- Closes the hull of a six-rotor toy drone from below and carries what hangs under it.
- Datum: hull centre on the parting plane, x to the tail, z up. Belly face at z = -15.
- Canopy: same rim, 249 mm long; bosses with 3.8 mm spigots at (-111, 0), (98, 0), (-66, ±49.5), (56, ±43).
- Six 8 mm square arms leave on the parting plane, every 60° from 30°.
- Hub frame: plate underside at z = -5.4, holes at (±39, ±8). Its leg posts end at z = -14.
- Leg screws, 2 mm: (±10, ±31.2), (±10, ±47.2). The leg's 1.77 N m goes to the frame.
- Battery tray screws: (-56, ±23), (3, ±23).
- Pack socket 8.2 × 15.6 at (65, 0), ears at y = ±12.5, z = -7.5. Camera socket 10 × 6 at (26, -25.5). Aerial lead at (-47, 12).
- Warm air from the electronics must get out.
- 30,000 yearly.

This is a large thin cover with many fixings, so it is moulded in ABS with a 1 mm wall and drawn downward. The underside is cut flat at z = -15, which gives tray and leg roots a plane seat.

Six hollow towers rise to the canopy's bosses. Their screws sit in deep pockets, and a recess at each top takes the spigot, which lines up the two halves. Half of each arm's square opening is cut into the rim.

Bosses reach up to the hub frame and to the pack socket's ears. At the leg screws there are only 2.2 mm clearance holes: the skin is clamped between leg root and frame post, and does not carry the moment.

Ten slots, 10 × 2.5 mm, let air out beside the tray. The two sockets and the aerial each have their own opening in the floor.

The part in build123d (millimetres):

```python
"""Lower shell."""

import math
from bisect import bisect
from functools import cache
from itertools import accumulate
from build123d import *

ARM_Z = 145
ARM_ANGLES = (150, 90, 30, -30, -90, -150)  # rotors 1 to 6, clockwise from the nose
ARM = 8
DRAFT = 1
SCREW_CLEAR = 2.2
SCREW_PILOT = 1.6
SCREW_POCKET = 4.4
BOSS = 4.4
BUMPER_D = 27
SKID_Y = 99
SKID_Z = BUMPER_D / 2
LEG_SPLAY = 26
ROOT_SCREW_X = 10
ROOT_SCREW_Y = (-11, 5)
BELLY = -15
LEG_REACH = (ARM_Z + BELLY - SKID_Z) / math.cos(math.radians(LEG_SPLAY))
ROOT_Y = SKID_Y - LEG_REACH * math.sin(math.radians(LEG_SPLAY))
WALL = 1
DOME = [(-101, -44, 44, -18, 51, (2.3, 4), 0), (-40, -49, 49, -18, 55, (2.3, 4), 0), (-15, -50, 50, -18, 55, (2.3, 4), 0), (15, -49, 49, -18, 50, (2.3, 4), 0),
        (50, -44, 44, -18, 40, (2.3, 4), 0), (80, -32, 32, -17, 26.5, (2.3, 4), 0), (92, -21, 21, -12, 17, (2.3, 3), 0),
        (101, -11, 11, -6.5, 8, (2.3, 3), 0)]
BROW = (46, "dome")
NOSE = [(62, 40, 16, 3, 33, 16), (97, 31, 8, 2, 22, 11), (113, 19, 4.5, 1.5, 12.5, 7), (129, 3, 1.5, 0.8, 2.5, 2.5)]
TAIL = [(72, 21, 13, 8, 24, 14), (100, 16, 9, 7, 15, 10), (109, 13, 6, 6, 9.5, 8), (120, 7, 2, 4.5, 3.5, 3.5)]
FRONT_ROOT = [(32, 37, 11, 24, 19, 16), (88, 19, 9, 8, 18, 14), (109, 11.5, 6, 6, 10.5, 11)]
REAR_ROOT = [(32, 27, 10, 14, 16, 16), (84, 15, 9, 6, 16, 13), (97, 11.5, 6, 6, 10.5, 10.5)]
SIDE_ROOT = [(32, 30, 9, 18, 16, 16), (54, 21, 8, 10, 14, 16), (68, 11.5, 6, 6, 10.5, 12)]
ROOTS = ((FRONT_ROOT, 134), (SIDE_ROOT, 96), (REAR_ROOT, 124), (REAR_ROOT, 124), (SIDE_ROOT, 96), (FRONT_ROOT, 134))  # with the reach of each sleeve
SLEEVE_BASE, SLEEVE_TIP = (9.5, 5.5, 6, 8.5, 9), (6.2, 4.4, 4.4, 6.1, 6.1)
HULL_SCREWS = [(-111, 0), (98, 0), (-66, -49.5), (-66, 49.5), (56, -43), (56, 43)]
HULL_SEAT, HULL_SPIGOT = -3.5, 3.8
HUB_FLOOR = -ARM / 2
HUB_PLATE = 1.4
FRAME_SCREWS = [(-39, 8), (39, 8)]
PACK_X = 3
TRAY_SCREWS = [(-56, 23), (PACK_X, 23)]
POWER_PLUG_X, POWER_PLUG, POWER_EAR_Y, POWER_EAR_Z = 65, (8.2, 15.6), 12.5, (-7.5, -5)  # XT60
CAMERA_SOCKET_AT, CAMERA_SOCKET, AERIAL_WAY = (26, -25.5), (10, 6), (-47, 12)  # in the belly


def section(x, y0, y1, z0, z1, n, mid, slope, side):
    """The outline across X at x: y0 to y1 wide at height mid, z0 to z1 high. n: 2 an ellipse, 3 full, 6 nearly square; (above, below) if they differ. Both halves lean in from mid by slope, the draft."""
    y, half, edges = (y0 + y1) / 2, (y1 - y0) / 2, []
    for high, power in zip((z1 - mid, z0 - mid), n if isinstance(n, tuple) else (n, n)):
        if abs(high) < 1e-6:
            edges.append(Edge.make_line((x, y1, mid), (x, y0, mid)))
            continue
        lean = min(slope * abs(high), 0.6 * half)
        turns = [k * math.pi / 400 for k in range(401)]
        rise = [abs(math.sin(t)) ** (2 / power) if 0 < k < 400 else 0 for k, t in enumerate(turns)]
        fine = [Vector(x, y + (half - lean * r) * math.copysign(abs(math.cos(t)) ** (2 / power), math.cos(t)), mid + high * r) for t, r in zip(turns, rise)]
        run = [0, *accumulate((b - a).length for a, b in zip(fine, fine[1:]))]
        spots = [(bisect(run, s := run[-1] * k / 12) - 1, s) for k in range(1, 12)]
        points = [fine[0], *(fine[i] + (fine[i + 1] - fine[i]) * ((s - run[i]) / (run[i + 1] - run[i])) for i, s in spots), fine[-1]]
        ways = [Vector(0, -lean, way * high).normalized() * (run[-1] / 12) for way in (1, -1)]
        edges.append(Edge.make_spline(points, ways, parameters=list(range(13)), scale=False))
    return Wire([edges[side < 0], Edge.make_line((x, y0, mid), (x, y1, mid))] if side else edges)


def rounded(s, depth, how):
    """Rows that close the end s over depth: a "dome", a barrel about "y" or "z" (which narrows at its tip, for draft), or "flat" with an edge of that radius."""
    x, y0, y1, z0, z1, n, mid = s
    y, out = (y0 + y1) / 2, []
    for f in (0.12, 0.2, 0.3, 0.4, 0.5, 0.6, 0.7, 0.8, 0.87, 0.93, 0.97, 0.99, 1):
        fy, fz = {"dome": (f, f), "y": (1, f), "z": (f, 1 - (1 - f) ** 4 * 1.3), "flat": (1, 1)}[how]
        edge = abs(depth) * (1 - f) * (how == "flat")
        out.append((x + depth * (1 - math.sqrt(1 - f * f)), y + (y0 - y) * fy + edge, y + (y1 - y) * fy - edge, mid + (z0 - mid) * fz + edge, mid + (z1 - mid) * fz - edge, n, mid))
    return out


def even(rows):
    """Rows at even steps, on curves that pass through the given ones and never overshoot them: a loft through uneven sections bulges."""
    flat = [(*r[:5], *(r[5] if isinstance(r[5], tuple) else (r[5], r[5])), r[6]) for r in rows]
    steps = [math.hypot(b[0] - a[0], max(abs(v - u) for u, v in zip(a[1:5], b[1:5]))) for a, b in zip(flat, flat[1:])]
    rates = [[(v - u) / h for u, v in zip(a, b)] for a, b, h in zip(flat, flat[1:], steps)]
    slopes = [rates[0], *([2 * p * q / (p + q) if p * q > 0 else 0 for p, q in zip(a, b)] for a, b in zip(rates, rates[1:])), rates[-1]]
    out, count = [], min(max(round(sum(steps) / 15), 20), 40)
    for i in range(count):
        s, k = i * sum(steps) / (count - 1), 0
        while k < len(steps) - 1 and s > steps[k]:
            s, k = s - steps[k], k + 1
        t, h = s / steps[k], steps[k]
        r = [(1 + 2 * t) * (1 - t) ** 2 * a + t * (1 - t) ** 2 * h * p + t * t * (3 - 2 * t) * b + t * t * (t - 1) * h * q for a, b, p, q in zip(flat[k], flat[k + 1], slopes[k], slopes[k + 1])]
        out.append((*r[:5], (r[5], r[6]), r[7]))
    return out


def laid(rows, wall, start, end, past):
    rows = [(*r[:5], r[5] if len(r) > 5 else 2.5, r[6] if len(r) > 6 else (r[3] + r[4]) / 2) for r in rows]
    if wall:
        slope = lambda k, i: (rows[min(k + 1, len(rows) - 1)][i] - rows[max(k - 1, 0)][i]) / (rows[min(k + 1, len(rows) - 1)][0] - rows[max(k - 1, 0)][0])
        rows = [(r[0], *(r[i] + wall * math.hypot(1, slope(k, i)) * (1 if i % 2 else -1) for i in range(1, 5)), *r[5:]) for k, r in enumerate(rows)]
    for way, how in ((1, start), (-1, end)):
        first, rest = (rows[0], rows[1:]) if way > 0 else (rows[-1], rows[-2::-1])
        first = (first[0] + way * (wall if how else -past * bool(wall)), *first[1:])
        rows = ((rounded(first, way * max(how[0] - wall, 1), how[1]) if how else [first]) + rest)[::way]
    return even(rows)


def body(rows, wall=0.0, start=None, end=None, side=0, past=1.0, draft=1.5, at=Plane.XY):
    """A smooth solid along X through rows (x, y0, y1, z0, z1, n, mid); n and mid may be left off; mid = z0 (a flat bottom) is for solid bodies with square or dome ends only.
    start, end: (depth, "dome", "y", "z" or "flat") closes that end inside the first or last x, round or with an edge radius, and the next row lies further in than depth; None cuts it square and leaves it open.
    With wall: the room inside, which runs past an open end. side: 1 or -1 gives only what lies above or below mid; a room then reaches 1 past it, so that a half shell is the one less the other. at: where X, Y and Z lie."""
    rows = [(*r[:6], r[6] - side * bool(wall)) for r in laid(rows, wall, start, end, past)]
    near = [(rows[max(k - 1, 0)], rows[min(k + 1, len(rows) - 1)]) for k in range(len(rows))]
    steep = [min(math.hypot(1, max(abs(b[1] - a[1]), abs(b[2] - a[2])) / (b[0] - a[0])), 4) for a, b in near]
    return Solid.make_loft([at * section(*r, math.tan(math.radians(draft)) * s, side) for r, s in zip(rows, steep)])


def lean(height, draft=DRAFT):
    return abs(height) * math.tan(math.radians(draft))


def post(d, root, tip, at=(0, 0), draft=DRAFT):
    """A boss, or the hole of a core pin, along z: d across at its tip, wider at its root."""
    plane = Plane((*at, root), z_dir=(0, 0, tip - root))
    if not draft:
        return Solid.make_cylinder(d / 2, abs(tip - root), plane)
    return Solid.make_cone(d / 2 + lean(tip - root, draft), d / 2, abs(tip - root), plane)


def frame(x0, x1, y0, y1, z, r=0, inset=0):
    """A level rectangle with round corners."""
    (x0, x1), (y0, y1) = sorted((x0, x1)), sorted((y0, y1))
    wire = Wire.make_polygon([(x0 + inset, y0 + inset, z), (x1 - inset, y0 + inset, z), (x1 - inset, y1 - inset, z), (x0 + inset, y1 - inset, z)])
    return Face(wire).fillet_2d(r - inset, Face(wire).vertices()).outer_wire() if r else wire


def pad(x0, x1, y0, y1, root, tip, r=0, draft=DRAFT):
    """A block, rib or pocket along z: these sizes at its root, narrower at its tip."""
    return Solid.make_loft([frame(x0, x1, y0, y1, root, r), frame(x0, x1, y0, y1, tip, r, lean(tip - root, draft))], ruled=True)


def pairs(spots):
    """These places and their mirror images across the centre plane."""
    return [(x, s * y) for x, y in spots for s in (-1, 1)]


def arm_notch(x0, x1, side):
    """Half of the square seat that a shell closes round an arm."""
    half = ARM / 2 + 0.1
    return pad(x0, x1, -half - 0.05, half + 0.05, -side * 0.5, side * (ARM / 2 + 0.1))


def facet_outline(row, side, wall):
    """Half the outline of a faceted row, from the seam to the crown, set in by the wall."""
    _, w, shoulder, crown, height, depth = row
    if side < 0:
        shoulder, crown, height = 0.7 * depth, 0.7 * w, depth
    corners = [(w, 0), (w - 0.1 * shoulder, shoulder), (crown, height), (0, height)]
    if not wall:
        return corners[:3]
    lines = [(0, 1, -1)]
    for (y0, z0), (y1, z1) in zip(corners, corners[1:]):
        a, b = (z1 - z0) / math.dist((y0, z0), (y1, z1)), (y0 - y1) / math.dist((y0, z0), (y1, z1))
        lines.append((a, b, a * y0 + b * z0 - wall))
    return [((c * e - b * f) / (a * e - b * d), (a * f - c * d) / (a * e - b * d)) for (a, b, c), (d, e, f) in zip(lines, lines[1:])]


def facets(rows, side, wall=0, short=None):
    """A faceted body along x. With wall: the room inside it, which stops short of the tip."""
    if wall:
        a, b = rows[-2:]
        t = 1 - (short or wall) / (b[0] - a[0])
        rows = [*rows[:-1], tuple(u + t * (v - u) for u, v in zip(a, b))]
    wires = []
    for k, row in enumerate(rows):
        half = facet_outline(row, side, wall * 1.08)
        rake = math.tan(math.radians(2)) * (k == len(rows) - 1)
        wires.append(Wire.make_polygon([(row[0] - rake * z, s * y, side * z) for s, way in ((1, 1), (-1, -1)) for y, z in half[::way]]))
    return Solid.make_loft(wires, ruled=True)


@cache
def dome(side=1, wall=0):
    return body(DOME, wall, start=BROW, side=side)


def nose(side=1, wall=0):
    return Rot(0, 0, 180) * facets(NOSE, side, wall, 7)


def fairings(side, wall=0):
    """Nose, tail, and a root and a sleeve for each arm."""
    out = [nose(side, wall), facets(TAIL, side, wall, 2.5)]
    for angle, (rows, reach) in zip(ARM_ANGLES, ROOTS):
        sleeve = [(rows[-1][0] - 4, *SLEEVE_BASE), (reach, *SLEEVE_TIP)]
        out += [Rot(0, 0, angle) * facets(rows, side, wall), Rot(0, 0, angle) * facets(sleeve, side, wall)]
    return out


def hull_notches(side):
    return [Rot(0, 0, angle) * arm_notch(reach - WALL - 0.8, reach + 0.5, side) for angle, (_, reach) in zip(ARM_ANGLES, ROOTS)]


ROOT_SCREWS = pairs([(x, ROOT_Y + y) for x in (-ROOT_SCREW_X, ROOT_SCREW_X) for y in ROOT_SCREW_Y])
POWER_SCREWS = pairs([(POWER_PLUG_X, POWER_EAR_Y)])

floor = BELLY + WALL
with BuildPart() as room:
    add([dome(-1, WALL), *fairings(-1, WALL)])
    split(bisect_by=Plane.XY.offset(floor), keep=Keep.TOP)
    add([post(SCREW_POCKET + 2.2, BELLY, 2, at, 0.7) for at in HULL_SCREWS], mode=Mode.SUBTRACT)  # screw towers
    add([post(BOSS, BELLY, floor + 6, at) for at in pairs(TRAY_SCREWS)], mode=Mode.SUBTRACT)
    add([post(BOSS, BELLY, top, at) for spots, top in ((POWER_SCREWS, POWER_EAR_Z[0]), (pairs(FRAME_SCREWS), HUB_FLOOR - HUB_PLATE)) for at in spots], mode=Mode.SUBTRACT)
with BuildPart() as shell:
    add([dome(-1), *fairings(-1)])
    split(bisect_by=Plane.XY.offset(BELLY), keep=Keep.TOP)
    add(room.part, mode=Mode.SUBTRACT)
    for at in HULL_SCREWS:
        add([post(SCREW_POCKET - 0.2, BELLY - 1, HULL_SEAT, at, 0.7), post(SCREW_CLEAR, HULL_SEAT, 0, at, 0), post(HULL_SPIGOT + 0.15, 0, -1.4, at)], mode=Mode.SUBTRACT)
    add([post(SCREW_PILOT - 0.1, BELLY, floor + 6, at, 0.7) for at in pairs(TRAY_SCREWS)], mode=Mode.SUBTRACT)
    add([post(SCREW_PILOT - 0.1, top, floor, at, 0.7) for spots, top in ((POWER_SCREWS, POWER_EAR_Z[0]), (pairs(FRAME_SCREWS), HUB_FLOOR - HUB_PLATE)) for at in spots], mode=Mode.SUBTRACT)
    add(hull_notches(-1), mode=Mode.SUBTRACT)
    with BuildSketch(Plane.XY.offset(BELLY)):  # screw holes, cable ways and cooling slots
        with Locations(ROOT_SCREWS):
            Circle(SCREW_CLEAR / 2)
        with Locations(CAMERA_SOCKET_AT):
            Rectangle(CAMERA_SOCKET[0] + 0.2, CAMERA_SOCKET[1] + 0.2)
        with Locations(AERIAL_WAY):
            Circle(1.5)
        with Locations((POWER_PLUG_X, 0)):
            Rectangle(POWER_PLUG[0] + 0.4, POWER_PLUG[1] + 0.4)
        with Locations(pairs([(x, 29) for x in range(-40, -10, 6)])):
            SlotOverall(10, 2.5, rotation=90)
    extrude(amount=WALL + 2, mode=Mode.SUBTRACT)

result = shell.part
```
